This piece joins a NEMA 23 stepper motor to its machine and carries the front bearing. Heights are from the stator's front face.

- Mounting face at 10 mm: pilot 38.1 mm across and 1.6 high; four 5.1 mm holes on a 47.14 mm square. M5 screws pass beside the stator. Only pilot and shaft may stand out.
- Stator: 56.4 mm square, corners relieved, bore 36 H6. Position of the bearing seat to the spigot that enters that bore: within 0.022 mm.
- Bearing: 22 × 7 mm, front side at 9.5 mm, inner ring 12.5 mm across. It takes 123 N radially and 45 N forward.
- Shaft: 8 mm, passing through.
- Rotor: 35.84 mm across, turning in the stator bore, its front end 2.3 mm behind the stator's front face.
- Four M3 clamping screws on 51 × 32.5 mm, heads 5 mm across and 2 high, 1.8 kN each.
- Coil ends and insulator: an eight-sided ring, from 19 mm to 25.7 mm (to its flats) from the axis, 5.5 mm high.
- Belt pull on the shaft: 90 N, 20 mm ahead of the mounting face.
- 100,000 a year, in dusty workshops.

Two sets of faces must be accurate, so the cap is cast in A380 and turned on both sides. Inside, one chucking cuts the 35.99 mm spigot and the 22.01 mm seat, which keeps the bearing true to the stator bore. A 17 mm relief in the seat floor keeps the inner ring free while the outer ring rests on the floor.

The first 5 mm repeats the stator's corner reliefs, so the M5 screws have room. Beyond it the flange runs full square, with ears 5 mm thick. The belt's moment is 90 × 20 = 1,800 N mm, only 38 N across each pair of mounting screws.

Screw heads lie in notches 2.8 mm deep, 0.8 mm under the mounting face. A 6 mm round pocket would break through the side anyway, so the notches run out openly. The 6.3 mm recess leaves 0.8 mm over the insulator. Tumbling breaks the machined edges before painting. The spigot, seat, pilot, joint face and mounting face are masked from the paint: a coat of only 0.02 mm would make the spigot 0.04 mm larger, and its fit in the bore has at most 0.032 mm of play.

The part in CadQuery (millimetres):

```python
"""Front cap."""

from math import cos, radians, sin, tan
import cadquery as cq

FRAME = 56.4
RELIEF, RELIEF_R, LOBE_R = 9.3, 4.5, 2  # the corner reliefs clear the mounting screws
FRONT_CAP = 10
CAP_PROUD = 0.15  # the caps stand out this much from the stack at the seams
TIE_X = 51
TIE_Y = 32.5
TIE_CLEAR = 3.4
MOUNT_SQUARE, MOUNT_D = 47.14, 5.1
FLANGE, FLANGE_R, EAR_BLEND, MOUNT_CHAMFER_D = 5, 3, 0.4, 5.5
PILOT_D, PILOT_H = 38.1, 1.6
HEAD_NOTCH_W, HEAD_NOTCH_H = 6, 2.8  # the heads lie in notches that are open to the side
BORE = 36
POLES = 8
BEARING_D = 22
SHAFT_CHAMFER = 0.5
LEAD_IN = 0.3
DRAFT, CORE_DRAFT, STOCK = 1.5, 3, 0.4
RECESS = 26.7
RECESS_R = 3
FRONT_RECESS_H = 6.3
CAST_R = 0.8
SPIGOT_D, SPIGOT_H, SPIGOT_RELIEF = BORE - 0.01, 1.7, 0.4  # h6, in a bore honed to H6
SEAT_D, SEAT_H = BEARING_D + 0.01, 9.5  # H6
RING_CLEAR_D, RING_CLEAR_H, CAP_HOLE_D = 17, 0.5, 9
POCKETS, POCKET_R, POCKET_W, POCKET_ARC, POCKET_H = 6, 14.5, 3.6, 36, 7
TIE_CHAMFER_D = 3.8
LIP_IN = 19
CAP_SIDE = FRAME + 2 * CAP_PROUD
SWING_R = round(CAP_SIDE / 2 * 2 ** 0.5)  # clears the corners
POLE_PITCH = 360 / POLES
TIE_HOLES = (TIE_X, TIE_Y, 2, 2)
MOUNT_HOLES = (MOUNT_SQUARE, MOUNT_SQUARE, 2, 2)


def run(height, angle):
    """How far a drafted wall moves over its height."""
    return height * tan(radians(angle))


def polar(r, angle):
    """Point at a radius and an angle in degrees."""
    return r * cos(radians(angle)), r * sin(radians(angle))


def cap_cores(recess_h):
    """What the die's core leaves hollow in a cap: coil recess, pockets in the hub, bearing bore."""
    hub, bore = SPIGOT_D / 2 + STOCK, SEAT_D / 2 - STOCK
    mouth, floor = -SPIGOT_H - STOCK, SEAT_H - STOCK

    corner_r = (RECESS + run(-mouth, CORE_DRAFT)) / cos(radians(POLE_PITCH / 2))
    corners = [polar(corner_r, POLE_PITCH * (i + 0.5)) for i in range(POLES)]
    recess = cq.Sketch().polygon([*corners, corners[0]]).vertices().fillet(RECESS_R)
    cores = (
        cq.Workplane(origin=(0, 0, mouth))
        .placeSketch(recess)
        .extrude(recess_h - mouth, taper=CORE_DRAFT)
        .cut(cq.Solid.makeCone(hub, hub + run(recess_h - mouth, DRAFT), recess_h - mouth, (0, 0, mouth)))
        .edges(">Z")
        .fillet(CAST_R)
    )

    bore_core = cq.Solid.makeCone(bore, bore - run(floor - mouth, CORE_DRAFT), floor - mouth, (0, 0, mouth))
    cores = cores.union(cq.Workplane(obj=bore_core).edges(">Z").fillet(CAST_R))

    inner, outer, half = POCKET_R - POCKET_W / 2, POCKET_R + POCKET_W / 2, POCKET_ARC / 2
    end_x, end_y = polar(POCKET_R, half)
    out_x, out_y = polar(POCKET_W / 2, half + 90)
    tip_x, tip_y = end_x + out_x, end_y + out_y
    pocket = (
        cq.Workplane(origin=(0, 0, mouth))
        .moveTo(*polar(outer, -half))
        .threePointArc((outer, 0), polar(outer, half))
        .threePointArc((tip_x, tip_y), polar(inner, half))
        .threePointArc((inner, 0), polar(inner, -half))
        .threePointArc((tip_x, -tip_y), polar(outer, -half))
        .close()
        .extrude(POCKET_H - mouth, taper=CORE_DRAFT)
        .edges(">Z")
        .fillet(CAST_R)
    )
    for i in range(POCKETS):
        cores = cores.union(pocket.rotate((0, 0, 0), (0, 0, 1), i * 360 / POCKETS))
    return cores


def spigot_profile():
    """(radius, z) of the turned spigot, which centres the cap in the stator bore, and of the joint face."""
    r = SPIGOT_D / 2
    return [(r - LEAD_IN, -SPIGOT_H), (r, LEAD_IN - SPIGOT_H), (r, SPIGOT_RELIEF), (LIP_IN, SPIGOT_RELIEF), (LIP_IN, 0), (SWING_R, 0)]


def seat_profile(through):
    """(radius, z) of the turned bore: seat for the 608 bearing, clearance for its inner ring, shaft hole."""
    r, clear = SEAT_D / 2, SEAT_H + RING_CLEAR_H
    return [(r + SHAFT_CHAMFER, -SPIGOT_H), (r, SHAFT_CHAMFER - SPIGOT_H), (r, SEAT_H), (RING_CLEAR_D / 2, SEAT_H),
            (RING_CLEAR_D / 2, clear), (CAP_HOLE_D / 2, clear), (CAP_HOLE_D / 2, through)]


def pilot_profile():
    """(radius, z) of the NEMA 23 pilot and mounting face."""
    r, top = PILOT_D / 2, FRONT_CAP + PILOT_H
    return [(r - LEAD_IN, top), (r, top - LEAD_IN), (r, FRONT_CAP), (SWING_R, FRONT_CAP)]


def turned_away(through):
    """All that the lathe takes from the inner side of a cap."""
    section = [(0, -FLANGE), (SWING_R, -FLANGE), *reversed(spigot_profile()), *seat_profile(through), (0, through)]
    return cq.Workplane("XZ").polyline(section).close().revolve(360, (0, 0, 0), (0, 1, 0))


def hub_stock():
    """The cast spigot, which stands out beyond the joint face."""
    hub = SPIGOT_D / 2 + STOCK
    return cq.Solid.makeCone(hub, hub + run(SPIGOT_H, DRAFT), SPIGOT_H, (0, 0, -SPIGOT_H - STOCK))


def hole_chamfers(places, diameter, z=0):
    """What a 90 degree countersink takes from holes, on the side that looks toward the stack."""
    cone = cq.Solid.makeCone(diameter / 2, 0, diameter / 2)
    return cq.Workplane(origin=(0, 0, z)).rarray(*places).eachpoint(lambda loc: cone.moved(loc), True)


def front_cap_outside():
    pilot = PILOT_D / 2 + STOCK
    flange = cq.Sketch().rect(CAP_SIDE, CAP_SIDE).vertices().fillet(FLANGE_R + CAP_PROUD)
    return (
        cq.Workplane(origin=(0, 0, -STOCK))
        .placeSketch(flange)
        .extrude(FRONT_CAP + 2 * STOCK, taper=DRAFT)
        .union(cq.Solid.makeCone(pilot + run(PILOT_H, CORE_DRAFT), pilot, PILOT_H, (0, 0, FRONT_CAP + STOCK)))
    )


def front_cap_casting():
    neck = FRONT_CAP - FLANGE
    relief_side = 2 * (RELIEF - CAP_PROUD)
    reliefs = (
        cq.Sketch()
        .rarray(FRAME, FRAME, 2, 2)
        .rect(relief_side, relief_side)
        .reset()
        .vertices()
        .fillet(RELIEF_R - CAP_PROUD)
    )
    casting = (
        front_cap_outside()
        .union(hub_stock())
        .cut(cq.Workplane(origin=(0, 0, -STOCK)).placeSketch(reliefs).extrude(neck + STOCK, taper=DRAFT))
    )

    def reach(edge):
        return max(abs(edge.Center().x), abs(edge.Center().y))

    # the upright edges between the reliefs and the sides
    casting = casting.edges().filter(
        lambda e: abs(e.Length() - neck - STOCK) < 0.05 and e.Center().z < neck and reach(e) > FRAME / 2 - 0.2
    ).fillet(LOBE_R)
    # the roots of the ears
    casting = casting.edges().filter(
        lambda e: abs(e.Center().z - neck) < 0.01 and reach(e) < FRAME / 2 - LOBE_R
    ).fillet(EAR_BLEND)
    return casting.cut(cap_cores(FRONT_RECESS_H))


beyond = FRONT_CAP + FLANGE
face_section = [(0, FRONT_CAP + PILOT_H), *pilot_profile(), (SWING_R, beyond), (0, beyond)]
drill = cq.Workplane(origin=(0, 0, -FLANGE))
cap = (
    front_cap_casting()
    .cut(turned_away(FRONT_CAP + PILOT_H))
    .cut(cq.Workplane("XZ").polyline(face_section).close().revolve(360, (0, 0, 0), (0, 1, 0)))
    .cut(drill.rarray(*MOUNT_HOLES).circle(MOUNT_D / 2).extrude(beyond + FLANGE))
    .cut(drill.rarray(*TIE_HOLES).circle(TIE_CLEAR / 2).extrude(beyond + FLANGE))
    .cut(hole_chamfers(TIE_HOLES, TIE_CHAMFER_D))
    .cut(hole_chamfers(MOUNT_HOLES, MOUNT_CHAMFER_D, FRONT_CAP - FLANGE))
    .cut(
        cq.Workplane(origin=(0, 0, FRONT_CAP))
        .rarray(TIE_X + HEAD_NOTCH_W, TIE_Y, 2, 2)
        .slot2D(2 * HEAD_NOTCH_W, HEAD_NOTCH_W)
        .extrude(-HEAD_NOTCH_H)
    )
)

result = cap
```
